This plate is the belly of a small quadcopter: it closes the underside of four rotor arms and runs forward to carry the camera. Measured from the centre between the rotors, M3 screws pass up through it at 15.25 ahead/behind and 15.25 mm to each side, at 26 and 14.7 mm, and at 30.5 and 34 mm; the last four each pull with about 90 N when a rotor lifts. Two posts take M3 screws 95 mm ahead, 14.7 mm to each side, and two upright camera cheeks stand in it on tabs 5 mm long and 2 mm thick, 90 mm ahead and 10.5 mm to each side, without rattling. An optional board with M2 holes on a 20 or 25.5 mm square sits 53.5 mm ahead, and cables are tied down near the nose. It lands on grass, and 2,000 are needed a year.

Everything this plate meets is flat, so I rout it from 2 mm phenolic laminate, which is light and insulates the optional board above it.

Four lobes reach out under the arms. The outer screws pull hardest, and each 3.2 mm hole keeps at least 4.9 mm of material to the lobe's edge. Between the lobes and the nose the plate narrows to 35 mm, then widens to about 40 mm for the posts and cheeks. Behind the rear lobes it stops, because nothing there needs it.

A round cutter can't leave a square corner. Each cheek slot therefore has a relief of 0.8 mm radius beside every corner, so the tab seats on straight sides with only 0.05 mm of play. Both M2 patterns are drilled at 2.2 mm, and two slots of 12 × 2 mm take the cable ties.

The part in CadQuery (millimetres):

```python
"""Bottom plate."""

import cadquery as cq

SIDES = (1, -1)
QUADRANTS = ((1, 1), (-1, 1), (1, -1), (-1, -1))  # rotors 1 to 4: rear right, front right, rear left, front left
M2_CLEAR, M3_CLEAR = 2.2, 3.2
PLATE_T = 2
NOSE_POST = (-95, 14.7)
MIDDLE_POST = (26, 14.7)
STACK_PITCH = 30.5  # standard flight stack pattern
STACK_POST = (STACK_PITCH / 2, STACK_PITCH / 2)
ARM_BOLT = (30.5, 34)
CORNER_R = 2
NOSE_EDGE = [(-91.5, 4.5), (-99, 9.5, 1), (-99, 16.5), (-92, 19.7), (-56.5, 20), (-54, 17.5)]
FRONT_LOBE = [(-32.5, 24), (-48, 42.5, 3), (-27.3, 42.5, 3), (-10, 23, 8)]
REAR_LOBE = [(10, 23, 8), (25.6, 40.5, 3), (46.3, 40.5, 3), (33, 24.5)]
BOTTOM_OUTLINE = [*NOSE_EDGE, (-39, 17.5), *FRONT_LOBE, *REAR_LOBE]
TIE_SLOT_AT, TIE_SLOT_L, TIE_SLOT_W = (-80.5, 15.7), 12, 2
SPARE_BAY_X, SPARE_BAY_PITCHES = -53.5, (20, 25.5)  # standard board patterns in the nose bay
CAMERA_W = 19
CHEEK_Y = CAMERA_W / 2 + PLATE_T / 2
TAB_X = -90
TAB_L = 5
TAB_PLAY = 0.05
SLOT_RELIEF = 0.8


def outline(corners, radius):
    """A polygon plate with round corners; a corner (x, y, r) has a radius of its own."""
    radii = {(x, y): r[0] if r else radius for x, y, *r in corners}
    body = cq.Workplane("XY").polyline(list(radii)).close().extrude(PLATE_T)
    for size in sorted(set(radii.values())):
        places = [cq.Vector(x, y, PLATE_T / 2) for (x, y), r in radii.items() if r == size]
        body = (
            body.edges("|Z")
            .filter(lambda e: any((e.Center() - p).Length < 1e-3 for p in places))
            .fillet(size)
        )
    return body


def flipped(corners):
    return [(x, -y, *r) for x, y, *r in reversed(corners)]


def whole(half):
    return [*half, *flipped([c for c in half if c[1]])]


def pair(place):
    return [(place[0], s * place[1]) for s in SIDES]


def four(place):
    return [(sx * place[0], sy * place[1]) for sx, sy in QUADRANTS]


def tab_slot():
    """Square-ended, with a cutter's relief beside each corner."""
    x, y, r = (TAB_L + TAB_PLAY) / 2, (PLATE_T + TAB_PLAY) / 2, SLOT_RELIEF
    return (
        cq.Workplane("XY")
        .moveTo(x, -y)
        .lineTo(x, y)
        .threePointArc((x - r, y + r), (x - 2 * r, y))
        .lineTo(-x + 2 * r, y)
        .threePointArc((-x + r, y + r), (-x, y))
        .lineTo(-x, -y)
        .threePointArc((-x + r, -y - r), (-x + 2 * r, -y))
        .lineTo(x - 2 * r, -y)
        .threePointArc((x - r, -y - r), (x, -y))
        .close()
        .extrude(PLATE_T)
    )


def nose_openings():
    """Holes for the posts, and slots for the cheeks and the cable ties."""
    openings = (
        cq.Workplane("XY")
        .pushPoints(pair(NOSE_POST))
        .circle(M3_CLEAR / 2)
        .extrude(PLATE_T)
    )
    for x, y in pair((TAB_X, CHEEK_Y)):
        openings = openings.union(tab_slot().translate((x, y, 0)))
    ties = (
        cq.Workplane("XY")
        .pushPoints(pair(TIE_SLOT_AT))
        .slot2D(TIE_SLOT_L, TIE_SLOT_W)
        .extrude(PLATE_T)
    )
    return openings.union(ties)


plate = outline(whole(BOTTOM_OUTLINE), CORNER_R).cut(nose_openings())
plate = plate.cut(
    cq.Workplane("XY")
    .pushPoints([*four(STACK_POST), *four(MIDDLE_POST), *four(ARM_BOLT)])
    .circle(M3_CLEAR / 2)
    .extrude(PLATE_T)
)
for pitch in SPARE_BAY_PITCHES:
    plate = plate.cut(
        cq.Workplane("XY", origin=(SPARE_BAY_X, 0, 0))
        .rarray(pitch, pitch, 2, 2)
        .circle(M2_CLEAR / 2)
        .extrude(PLATE_T)
    )

result = plate
```
